- Carries the seal round the air-valve stem of a spray gun, where the stem leaves the pressurised body.
- Must come out for a new seal, from behind, through a 7.2 mm bore, at the end of a hole about 47 mm deep.
- Datum: front end of a 6.25 mm hole, which closes in a 118 degree cone round a 4 mm stem hole.
- Thread in that hole: M7 x 0.75, from 2 mm behind the datum to 7.8 mm, where the 7.2 mm bore begins.
- Stem: 2.5 mm ground steel, its end chamfered 0.6 mm to 1.3 mm across, 8.5 mm travel, pushed in blind from behind after cleaning.
- Seal: bought O-ring, 2.5 mm bore, 1 mm cord.
- Air at 3.5 bar behind, open air in front.
- 50,000 a year.

The way out decides the size: an M7 thread passes the 7.2 mm bore with 0.1 mm a side. I turn the bush from free-cutting brass and broach a 4 mm hexagon socket, 3.5 mm deep, since only a long key reaches it.

The front is a 118 degree cone that tightens on the hole's own drilled end, metal on metal, so the outside needs no second ring.

The O-ring lies in a groove 4.15 mm across and 1.5 mm wide. Between that and the 2.5 mm stem is 0.825 mm for a 1 mm cord, a squeeze of about 17%. Ahead of the groove the bore is 2.6 mm, a running fit that also guides the stem. Behind it the bore opens to 3.5 mm, so the ring can be pushed in past a low lip, yet stays put when the stem is drawn out.

The rear mouth is countersunk to 5.7 mm. A stem pushed in blind finds its way to the seal, unless it lies hard against the wall of the 7.2 mm bore. Then the edge of its end is 3.0 mm from the axis, the mouth's only 2.85 mm, and it can catch the rim by 0.15 mm until it is lifted a little.

CAD program (FreeCAD, mm):

```python
"""Stem bush."""

import math

import FreeCAD as App
import Part
from FreeCAD import Vector

M7_D = 7
POINT = 0.3
PLAY = 0.1
BUSH_LENGTH = 7.5
STEM_D = 2.5
BORE_D = 6.25


def rod(d, start, end, edge=0.3):
    """Profile of a chamfered cylinder."""
    return [(d - 2 * edge, start), (d, start + edge), (d, end - edge), (d - 2 * edge, end)]


BUSH_KEY = 4
BUSH_THREAD = rod(M7_D, 2.3, BUSH_LENGTH, 0.45)  # the bush unscrews with its O-ring through the 7.2 mm bore
BUSH = [(d, POINT * (d - BORE_D)) for d in (3.8, 6.1)] + BUSH_THREAD  # its cone seals in the end of the bore
STEM_GLAND, BUSH_LIP, BUSH_SOCKET = (4.15, 1, 2.5), 3.5, 3.5  # O-ring groove: diameter, from, to; bore behind it; start of the key socket's round bore, 0.5 ahead of the hexagon
GLAND_D, GLAND_START, GLAND_END = STEM_GLAND
BUSH_BORE = [
    (STEM_D + PLAY, BUSH[0][1]),
    (STEM_D + PLAY, GLAND_START),
    (GLAND_D, GLAND_START),
    (GLAND_D, GLAND_END),
    (BUSH_LIP, GLAND_END),
    (BUSH_LIP, BUSH_SOCKET - POINT * 0.6),
    (BUSH_KEY + PLAY, BUSH_SOCKET),
    (BUSH_KEY + PLAY, BUSH_LENGTH - 0.8),
    (5.7, BUSH_LENGTH),
]  # its mouth leads the stem in

key_r = BUSH_KEY / 2 / math.cos(math.radians(30))
corners = [
    Vector(key_r * math.cos(math.radians(a)), key_r * math.sin(math.radians(a)), BUSH_SOCKET + 0.5)
    for a in range(0, 360, 60)
]
key_socket = Part.Face(Part.makePolygon(corners + corners[:1])).extrude(
    Vector(0, 0, BUSH_LENGTH - BUSH_SOCKET - 0.5)
)

points = [Vector(d / 2, 0, z) for d, z in BUSH + BUSH_BORE[::-1]]
profile = Part.Face(Part.makePolygon(points + points[:1]))
bush = profile.revolve(Vector(0, 0, 0), Vector(0, 0, 1), 360).cut(key_socket)

result = bush
Part.show(result)
```
